Design the case round the output end of a strain wave gear in a robot's joint. Six a year. Measure from the gear ring's face, towards the output.

The ring is Ø155 and 19 thick, and twelve M8 × 50 screws on a 140 circle must clamp case and ring to the motor's side, with 12 mm of thread there. Their heads are put in from the output side. The case enters the motor side's bore of 155.06 by 19 mm. Inside come a clamping sleeve, Ø123.9 from the face down to 32.3 and Ø119.9 from there to 33.7, a shim of Ø119.8 from there to the bearing, a roller bearing Ø120 × 16 from 34.3 to 50.3, and a lip seal Ø110 × 5 whose outer face lies at 56. A turning link begins at 58. Stay within Ø162.

The bearing brings up to 12 kN of radial load. Grease must not leak at the ring's face.

All seats are round and share one axis, so this is a lathe part. I turn it from 7075 and cut both seats and the outer pilot in one chucking.

It is 56 long and ends 2 mm short of the turning link. The bore steps from 110 for the seal to 120 for the bearing and 124 for the sleeve. On the bearing's projected area, 12,000 N / (120 × 16) is only 6 MPa.

The screws fix the rest. With 12 mm in the thread and 19 in the ring, a 50 mm screw leaves 19 mm here, so its head bears 19 from the face. The body beyond is Ø146, and twelve milled flutes of Ø14 let heads and key in. They leave 1 mm to the sleeve's bore, the thinnest spot.

The pilot is 154.9, so it has play: the gear is run slowly to centre itself before the screws are tightened. A 1.15 deep step at the face takes a 1.5 mm O-ring.

CAD program (CadQuery, mm):

```python
"""Gear housing. z = 0 is the gear ring's face, and the output lies below it, at negative z."""

import cadquery as cq

LEAD = 0.5  # lead-in chamfer of bores and spigots
SPLINE_D = 155
CASE_PCD = 140
CASE_SCREWS = 12
ROLLER_D = 120
ROLLER_LOW = -50.3
SEAL_D = 110
GEAR_FACE = -56
O_RING_BORE, O_RING_CORD, O_RING_DEPTH = 125, 1.5, 1.15  # on both faces of the circular spline, squeezed 23 %
O_RING_D = O_RING_BORE + 2 * O_RING_CORD
CASE_HEAD = -19
SLEEVE_SEAT = 124
SLEEVE_STEP = -32.8


def make_gear_housing():
    """It has play in its seat: the gear is run slowly to centre it, and then its screws are tightened."""
    body_r = 146 / 2
    flange_r = (SPLINE_D - 0.1) / 2
    section = [
        (SEAL_D / 2 + LEAD, GEAR_FACE),
        (body_r - 1, GEAR_FACE),
        (body_r, GEAR_FACE + 1),
        (body_r, CASE_HEAD),
        (flange_r - LEAD, CASE_HEAD),
        (flange_r, CASE_HEAD + LEAD),
        (flange_r, -LEAD),
        (flange_r - LEAD, 0),
        # Seats of output seal, crossed roller bearing, sleeve and O-ring, from the top down
        (O_RING_D / 2, 0),
        (O_RING_D / 2, -O_RING_DEPTH),
        (SLEEVE_SEAT / 2 + LEAD, -O_RING_DEPTH),
        (SLEEVE_SEAT / 2, -O_RING_DEPTH - LEAD),
        (SLEEVE_SEAT / 2, SLEEVE_STEP),
        (ROLLER_D / 2 + LEAD, SLEEVE_STEP),
        (ROLLER_D / 2, SLEEVE_STEP - LEAD),
        (ROLLER_D / 2, ROLLER_LOW),
        (SEAL_D / 2, ROLLER_LOW),
        (SEAL_D / 2, GEAR_FACE + LEAD),
    ]
    return (
        cq.Workplane("XZ")
        .polyline(section)
        .close()
        .revolve(360, (0, 0, 0), (0, 1, 0))
        .faces("<Z")
        .workplane(origin=(0, 0, GEAR_FACE))
        .polarArray(CASE_PCD / 2, 180 / CASE_SCREWS, 360, CASE_SCREWS)
        .cboreHole(9, 14, CASE_HEAD - GEAR_FACE)  # flutes for the screws' heads
    )


result = make_gear_housing()
```
